Design the fixed base of a large robot arm, 200 a year. Heights are from the plate it stands on, angles from straight ahead.

- Feet: at radius 420 mm, at 51°, 129°, 231° and 309°. Each takes two M24 screws, 30 mm either side of its centre line. Dowels of 16 mm stand at radius 462 mm, at 51° and 231°.
- Slewing reducer: body 470 mm across, from height 60 to 190. Its 570 mm flange has its upper face at 125, with 20 M16 threads on a 536 mm circle: every 15° from 22.5° to 172.5° on both sides, except at 142.5°. An M12 oil port in its side looks straight ahead at height 168.
- Stop: a pin on the turning arm sweeps at radius 255 mm, its tip at height 193. At 142° it must meet a replaceable steel block with 70 kN.
- Rear: cables come up the middle and leave to sockets on a 316 × 86 mm plate. Two circuit boards need a dry box there, opened from above.

The arm loads the reducer with 28 kN m of tilt and 17.5 kN m of torque. The hall has oil mist.

Tilt and torque have to pass from a 536 mm screw circle out to feet at 420 mm radius. A cone does this directly, and ductile iron can be sand-cast as cone, feet and cable box in one piece. The wall is about 23 mm, with two ribs down to each foot.

The reducer enters from below and is drawn up against a seat at height 125. Twenty M16 screws hold it. Their heads lie in pockets 30 mm wide, open upward and outward, with 20 mm of iron beneath. The tilt adds 4 × 28,000 / (20 × 0.536) = 10 kN to the worst screw of an even circle, and about 12 kN here, where four of 24 places are empty. That is little for an M16.

One pair of pockets is left out to make room for the stop block. The block sits in a slot 32 mm wide and 30 deep, so the slot's walls take the 70 kN and its screws carry no shear.

The foot screws bear on spot faces at height 50. Milling from both sides finishes feet, reducer seat, bore and top; the box's lid and socket faces are milled too.

The boards' box would not be dry with its cable way left open. The way, 300 mm wide and 64 high, leads into the cone, and the cone's skirt ends at height 8, so oil mist drifts in under it. A bulkhead of nitrile rubber therefore fills the way just ahead of the lid's opening. It is 10 mm thick, as the way has both floor and roof for only 11 mm there. The cables lie too close together for a hole each, so one cut-out goes over them all from above, and polyurethane sealant fills the gaps between them and round the bulkhead's edge. To change a cable, this sealant is cut out and renewed. The lid, the socket plate and the earth screw, whose thread runs through the floor, are fitted with liquid sealant.

The part in FreeCAD (millimetres):

```python
"""Base."""

import math
import FreeCAD as App
import Part
from FreeCAD import Vector

PITCH = {3: 0.5, 4: 0.7, 5: 0.8, 6: 1, 8: 1.25, 10: 1.5, 12: 1.75, 16: 2, 20: 2.5, 24: 3}
TAP_DRILL = {3: 2.5, 4: 3.3, 5: 4.2, 6: 5, 8: 6.8, 10: 8.5, 12: 10.2, 16: 14, 20: 17.5, 24: 21}
CLEAR = {3: 3.4, 4: 4.5, 5: 5.5, 6: 6.6, 8: 9, 10: 11, 12: 13.5, 16: 17.5, 24: 25}
STOCK, DRAFT = 4, 0.025  # machining stock on castings; slope of walls along the pull
LEAD = 1
GAUGE_D, GAUGE_L = 6, 10  # a reamed seat in the top face; at the axis's zero a bridge gauge enters it and another in the turning arm
BASE_H, SKIRT_Z, FOOT_H, FOOT_R, FOOT_PAD_R = 190, 8, 50, 76, 62
FOOT_ANGLES, FOOT_OUT, FOOT_SCREWS, FOOT_SPOT = (51, 129, 231, 309), 420, 30, 42
BASE_SEAT_Z, BASE_SEAT_D, BASE_BORE = 125, 576, 470
POCKET_Z, POCKET_W, POCKET_PCD = 145, 30, 536
POCKET_ANGLES = [s * (22.5 + 15 * k) for s in (1, -1) for k in range(11) if k != 8]  # one pair is left out, for the stop block
BOX_X = -560
BOX_W = 350
BOX_H = 100
BOX_COVER_X = -360
STOP_PIN_AT = (200, -158)
UP = Vector(0, 0, 1)
DOWN = Vector(0, 0, -1)
LEFT = Vector(0, 1, 0)
FORE = Vector(1, 0, 0)
AFT = Vector(-1, 0, 0)


def facing(x, y, z, way=UP):
    """The placement of a face that looks that way."""
    x_dir = LEFT if way.x else FORE
    return App.Placement(Vector(x, y, z), App.Rotation(x_dir, way.cross(x_dir), way, "ZXY"))


def polar(r, angle):
    return r * math.cos(math.radians(angle)), r * math.sin(math.radians(angle))


def spots(plane, points):
    return [App.Placement(plane.multVec(Vector(u, v, 0)), plane.Rotation) for u, v in points]


def ring(plane, pcd, angles):
    """A bolt circle: holes at these angles."""
    return spots(plane, [polar(pcd / 2, a) for a in angles])


def along(plane, places):
    return spots(plane, [(x, 0) for x in places])


def grid(plane, u, v):
    return spots(plane, [(a * u / 2, b * v / 2) for a in (-1, 1) for b in (-1, 1)])


def lifted(planes, by):
    return [p * App.Placement(Vector(0, 0, by), App.Rotation()) for p in planes]


def turned_over(planes):
    """The same holes from the other side."""
    return [p * App.Placement(Vector(0, 0, 0), App.Rotation(FORE, 180)) for p in planes]


def holes(planes, d, depth, over=0):
    return [Part.makeCylinder(d / 2, depth + over, Vector(0, 0, -depth)).transformed(p.toMatrix()) for p in planes]


def tapped(planes, m, depth):
    """Blind threads, drilled three pitches deeper."""
    return holes(planes, m, depth) + holes(planes, TAP_DRILL[m], depth + 3 * PITCH[m])


def dowelled(planes, d, depth):
    return holes(planes, d, depth) + holes(planes, d - 0.3, depth + 2)


def gauge_seat(*planes):
    return dowelled(lifted(planes, 2), GAUGE_D, GAUGE_L + 2)


def shaped(profile):
    """A face from points (r, z); a third number is a radius."""
    points = [Vector(r, 0, z) for r, z, *size in profile]
    bends = []
    for k, (r, z, *size) in enumerate(profile):
        corner = points[k]
        if not size:
            bends.append([corner])
            continue
        a = (points[k - 1] - corner).normalize()
        b = (points[(k + 1) % len(points)] - corner).normalize()
        half = a.getAngle(b) / 2
        reach = size[0] / math.tan(half)
        middle = (a + b).normalize() * (size[0] / math.sin(half) - size[0])
        bends.append([corner + a * reach, corner + middle, corner + b * reach])
    edges = []
    for k, bend in enumerate(bends):
        edges.append(Part.LineSegment(bends[k - 1][-1], bend[0]).toShape())
        if len(bend) == 3:
            edges.append(Part.Arc(*bend).toShape())
    return Part.Face(Part.Wire(edges))


def spun(profile, at=App.Placement()):
    """Revolves a profile (r, z) about the placement's z axis."""
    return shaped(profile).revolve(Vector(0, 0, 0), UP, 360).transformed(at.toMatrix())


def bored(plane, d, depth):
    """A seat with its lead-in."""
    return spun([(0, 0), (d / 2 + LEAD, 0), (d / 2, -LEAD), (d / 2, -depth), (0, -depth)], plane)


def faced(plane, d, stock=3 * STOCK):
    """Takes the stock off a round face."""
    return holes([plane], d, 0, stock)


def outline(circles, z, inset=0):
    """A belt at height z round these circles (u, v, r), taken anticlockwise."""
    circles = [(Vector(u, v, z), r - inset) for u, v, r in circles]
    if len(circles) == 1:
        return Part.Wire(Part.makeCircle(circles[0][1], circles[0][0]))
    ways = [math.degrees(math.atan2((b - a).y, (b - a).x) - math.acos((r - s) / (b - a).Length)) for (a, r), (b, s) in zip(circles, circles[1:] + circles[:1])]
    edges = []
    for k, (a, r) in enumerate(circles):
        b, s = circles[(k + 1) % len(circles)]
        turn = (ways[k] - ways[k - 1]) % 360
        edges.append(Part.Arc(*[a + Vector(*polar(r, ways[k - 1] + turn * f), 0) for f in (0, 0.5, 1)]).toShape())
        edges.append(Part.LineSegment(a + Vector(*polar(r, ways[k]), 0), b + Vector(*polar(s, ways[k]), 0)).toShape())
    return Part.Wire(edges)


def box(u0, u1, v0, v1, r):
    """The corner circles of a rounded rectangle."""
    return [(u0 + r, v0 + r, r), (u1 - r, v0 + r, r), (u1 - r, v1 - r, r), (u0 + r, v1 - r, r)]


def pad(plane, circles, root, tip, edge=0):
    """A boss with that outline at its tip, which grows by the draft toward its root."""
    boss = Part.makeLoft([outline(circles, root, -DRAFT * abs(tip - root)), outline(circles, tip)], True, True)
    if edge:
        boss = boss.makeFillet(edge, [e for e in boss.Edges if abs(e.CenterOfMass.z - tip) < 0.01])
    return boss.transformed(plane.toMatrix())


FEET = [App.Placement(Vector(*polar(FOOT_OUT, a), 0), App.Rotation(UP, a)) for a in FOOT_ANGLES]
FOOT_HOLES = [p for foot in FEET for p in spots(foot, [(0, -FOOT_SCREWS), (0, FOOT_SCREWS)])]
FOOT_DOWELS = [p for foot in FEET[::2] for p in spots(foot, [(42, 0)])]
POCKETS = ring(facing(0, 0, POCKET_Z), POCKET_PCD, POCKET_ANGLES)
BOX_COVER_HOLES = spots(facing(0, 0, BOX_H), [(x, y) for x in (BOX_X + 30, BOX_COVER_X - 20) for y in (-163, 163)] + [(BOX_X + 10, 0), (BOX_COVER_X - 10, 0)])
BOX_END = facing(BOX_X, 0, (BOX_H + SKIRT_Z) / 2, AFT)
BOX_END_HOLES = grid(BOX_END, 292, 56)
STOP_ANGLE = 180 + math.degrees(math.atan2(STOP_PIN_AT[1], STOP_PIN_AT[0]))
STOP_BLOCK = App.Placement(Vector(*polar(math.hypot(*STOP_PIN_AT), STOP_ANGLE), BASE_H), App.Rotation(UP, STOP_ANGLE))
STOP_SLOT_W, STOP_SLOT_DEPTH = 32, 30  # the block is keyed into the base, so its screws take no shear
STOP_BLOCK_SCREWS = (1, 28)
STOP_BLOCK_HOLES = lifted(along(STOP_BLOCK, STOP_BLOCK_SCREWS), -STOP_SLOT_DEPTH)
DRAIN_1, DRAIN_L = facing(313, 0, 168, FORE), 78  # its pipe reaches through the wall to the reducer's port
WAY_Z = (SKIRT_Z + 10, 82)  # floor and roof of the harness's way to the rear; a rubber bulkhead closes it from x = -378 to -368
EARTH, BASE_HOLDER = facing(-480, -130, WAY_Z[0]), facing(-345, 44, WAY_Z[1], DOWN)  # the earth screw's seat is masked from paint
BASE_CLAMPS = [p for foot in FEET for p in lifted(spots(foot, [(-34, -62)]), FOOT_H + STOCK)]  # holes to screw it to the mill's table


def rib(start, end, thick):
    """A rib from the cone down to a foot: its crest runs from start to end."""
    side = (end - start).cross(UP).normalize()
    ends = []
    for p in (start, end):
        points = [Vector(p.x, p.y, h) + side * (s * (thick / 2 + DRAFT * (p.z - h))) for s, h in ((-1, 30), (1, 30), (1, p.z), (-1, p.z))]
        ends.append(Part.makePolygon(points + points[:1]))
    return Part.makeLoft(ends, True, True)


def base_skin():
    skin = spun([(0, SKIRT_Z), (392, SKIRT_Z), (390, 30, 14), (316, 130, 30), (302, BASE_H + STOCK), (0, BASE_H + STOCK)])
    for foot in FEET:
        skin = skin.fuse(pad(foot, [(0, 0, FOOT_R), (-140, 0, 130)], SKIRT_Z, FOOT_H + STOCK, 8))
        skin = skin.fuse(pad(foot, [(0, 0, FOOT_PAD_R)], SKIRT_Z, -STOCK))
        for s in (-1, 1):
            skin = skin.fuse(rib(foot.multVec(Vector(-158, s * 146, 152)), foot.multVec(Vector(8, s * 64, 44)), 14))
    for s in (-1, 1):  # the two ribs that guard the drain plug
        skin = skin.fuse(rib(Vector(285, s * 52, 182), Vector(378, s * 52, 34), 14))
    skin = skin.fuse(pad(App.Placement(), box(BOX_X - 3, -250, -BOX_W / 2, BOX_W / 2, 16), SKIRT_Z, BOX_H + STOCK))
    return skin.removeSplitter()


def base_core():
    seat, bore = BASE_SEAT_Z - STOCK, BASE_BORE / 2 - STOCK
    core = spun([(0, -40), (366, -40), (368, SKIRT_Z), (367, 22, 10), (293, seat), (bore, seat), (bore, POCKET_Z), (bore + 7, POCKET_Z + 4), (bore + 7, BASE_H + 40), (0, BASE_H + 40)])
    core = core.fuse(pad(App.Placement(), box(BOX_X + 20, -270, -150, 150, 20), *WAY_Z))
    core = core.fuse(pad(App.Placement(), box(BOX_X + 20, BOX_COVER_X - 20, -149, 149, 20), 70, BOX_H + 40))
    core = core.fuse(pad(App.Placement(), box(BOX_X - 30, BOX_X + 50, -132, 132, 10), 28, 80))  # window for the sockets
    return core.removeSplitter()


base = base_skin().cut(base_core())
base = base.cut(holes([App.Placement()], 1100, 3 * STOCK))
base = base.cut(faced(facing(0, 0, BASE_SEAT_Z, DOWN), BASE_SEAT_D, 2 * STOCK))
base = base.cut(faced(facing(0, 0, BASE_H), 620))
base = base.cut(bored(facing(0, 0, BASE_SEAT_Z, DOWN), BASE_BORE, POCKET_Z + 5 - BASE_SEAT_Z))
slots = [outline([(*polar(POCKET_PCD / 2 + x, a), POCKET_W / 2) for x in (0, 60)], POCKET_Z) for a in POCKET_ANGLES]
base = base.cut([Part.Face(slot).extrude(UP * BASE_H) for slot in slots])
base = base.cut(holes(POCKETS, CLEAR[16], POCKET_Z - BASE_SEAT_Z))
base = base.cut(holes(lifted(FOOT_HOLES, FOOT_H), FOOT_SPOT, 0, 60))
base = base.cut(holes(lifted(FOOT_HOLES, FOOT_H), CLEAR[24], FOOT_H))
base = base.cut(dowelled(turned_over(FOOT_DOWELS), 16, 22))
base = base.cut(holes(BASE_CLAMPS, 9, FOOT_H + STOCK))
base = base.cut(Part.makeBox(BOX_COVER_X + 2 - (BOX_X - 40), 440, 3 * STOCK, Vector(BOX_X - 40, -220, BOX_H)))
base = base.cut(Part.makeBox(440, 140, 3 * STOCK, Vector(-220, -70, 0)).transformed(BOX_END.toMatrix()))
base = base.cut(tapped(BOX_COVER_HOLES, 6, 12))
base = base.cut(tapped(BOX_END_HOLES, 6, 12))
base = base.cut(Part.makeBox(160, STOP_SLOT_W, STOP_SLOT_DEPTH, Vector(-80, -STOP_SLOT_W / 2, -STOP_SLOT_DEPTH)).transformed(STOP_BLOCK.toMatrix()))
base = base.cut(tapped(STOP_BLOCK_HOLES, 12, 22))
base = base.cut(gauge_seat(facing(0, POCKET_PCD / 2, BASE_H)))
base = base.cut(holes([DRAIN_1], CLEAR[16], DRAIN_L + 7))
base = base.cut(holes([EARTH], 6, WAY_Z[0] - SKIRT_Z))
base = base.cut(holes([BASE_HOLDER], 8, BOX_H + STOCK - WAY_Z[1]))

result = base.removeSplitter()
Part.show(result)
```
